The forearm of a wooden hydraulic arm is two equal plates, 25 mm apart, which run inside the upper arm with 0.25 mm to spare on each side. 4,000 a year.

Datum: elbow axis, x toward the tail, y up.

- Flat axle, 9 x 3, turns at (0, 0).
- Plunger yoke's peg, 4 x 3, turns at (33, 14); 20 N a plate.
- Cross plate's peg, 4 x 3, at (-30.5, 9).
- Shelf and palm: tabs 17 x 3, along x, at (-27, -6) and (-101, 1).
- Fully raised, a stop's corner in the upper arm stands at (28.7, -2.0).
- Fully lowered, that stop's flat face starts 28.5 mm from the elbow. It runs outward at 61° below +x, 0.5 mm to the tail's side of the axis. It takes 25 N a plate.
- The pincer at the front lifts 20 g; weight there costs payload.

Weight far from the elbow has to be lifted, so the plate is deep round its pivots and tapers to 15.7 mm at the nose, x = -127. It is laser-cut from 3 mm MDF, which just fits the room beside the upper arm.

The tail ends in a 7.5 mm radius round the yoke's hole, with 4.8 mm of wood. Its straight lower edge is set to land on the stop's corner when the forearm is fully raised.

For the lowered end a spur grows from below the elbow, 34 mm long, with one edge along the stop's face. It is 16 mm deep at the elbow and 5 mm at its tip. Where it leaves the plate it is still about 10 mm deep, and 25 N there gives some 6 MPa.

The axle gets a 9.9 mm hole and the pegs 5.4 mm, in which their corners fit with 0.4 mm of play. The shelf and palm slots are push fits for glue.

The model, in CadQuery:

```python
"""Forearm plate."""

from math import acos, atan2, cos, degrees, dist, radians, sin
import cadquery as cq

T = 3
GRIP = 0.08  # a fixed slot is this much shorter than its tab, whose round corners lead in
GLUE_GAP = 0.2  # and this much wider than the board, for a thick sheet and a drop of wood glue
PIVOT_D = 5.4
AXLE_HOLE = 9.9
ELBOW = (-110, 223)
ELBOW_RANGE = (-42, 8)
STOP_SPACER = ((-68, 195), -36)
FORE_ANGLE = 17
TAIL_PIN, TAIL_R = (33, 14), 7.5
NOSE_X, NOSE_TOP, NOSE_BOTTOM = -127, 8.7, -7
FORE_BACK = [(12, 22, 60), (-18, 27, 60), (-72, 13.5, 80), (-104, NOSE_TOP, 30)]
FORE_HEEL = (16, -16)
SPUR_L, SPUR_ROOT, SPUR_TIP = 34, 16, 5  # from the elbow
SHORT_TAB = 17
SHELF = (-27, -6)
CROSS_PEG = (-30.5, 9)
PALM_TAB = (-101, 1)


def outline(corners):
    """A plate through corners (x, y) or (x, y, radius), listed anticlockwise."""
    points = [c[:2] for c in corners]
    face = cq.Sketch().polygon([*points, points[0]])
    for x, y, radius in (c for c in corners if len(c) == 3):
        face = face.reset().vertices(cq.selectors.NearestToPointSelector((x, y, 0))).fillet(radius)
    return cq.Workplane("XY").placeSketch(face.reset()).extrude(T / 2, both=True)


def polar(centre, radius, angle):
    return centre[0] + radius * cos(radians(angle)), centre[1] + radius * sin(radians(angle))


def turned(place, angle):
    """The place (x, y) or (x, y, radius), turned anticlockwise about the origin."""
    x, y = place[:2]
    c, s = cos(radians(angle)), sin(radians(angle))
    return (x * c - y * s, x * s + y * c, *place[2:])


def heading(a, b):
    return degrees(atan2(b[1] - a[1], b[0] - a[0]))


def tangent(centre, radius, point, side):
    """Where a line from the point touches the circle."""
    return polar(centre, radius, heading(centre, point) + side * degrees(acos(radius / dist(centre, point))))


(x, y), slope = STOP_SPACER
under = turned((x - ELBOW[0], y - ELBOW[1]), -slope)[1] - T / 2  # the stop spacer's underside, from the elbow
spur = [(0, under), (0, under - SPUR_ROOT), (SPUR_L, under - SPUR_TIP, 3), (SPUR_L, under, 1)]

forearm = outline([(NOSE_X, NOSE_BOTTOM, 8), (*FORE_HEEL, 12), tangent(TAIL_PIN, TAIL_R, FORE_HEEL, 1),
                   tangent(TAIL_PIN, TAIL_R, FORE_BACK[0][:2], -1), *FORE_BACK, (NOSE_X, NOSE_TOP, 4)])
stop = outline([turned(corner, slope - FORE_ANGLE - ELBOW_RANGE[1]) for corner in spur])  # ends the forearm's fall
tail = cq.Workplane("XY").center(*TAIL_PIN).circle(TAIL_R).extrude(T / 2, both=True)

result = (
    forearm.union(stop).union(tail)
    .faces(">Z").workplane(origin=(0, 0, 0))
    .hole(AXLE_HOLE)
    .pushPoints([TAIL_PIN, CROSS_PEG]).hole(PIVOT_D)
    .pushPoints([SHELF, PALM_TAB]).rect(SHORT_TAB - GRIP, T + GLUE_GAP).cutThruAll()
)
```
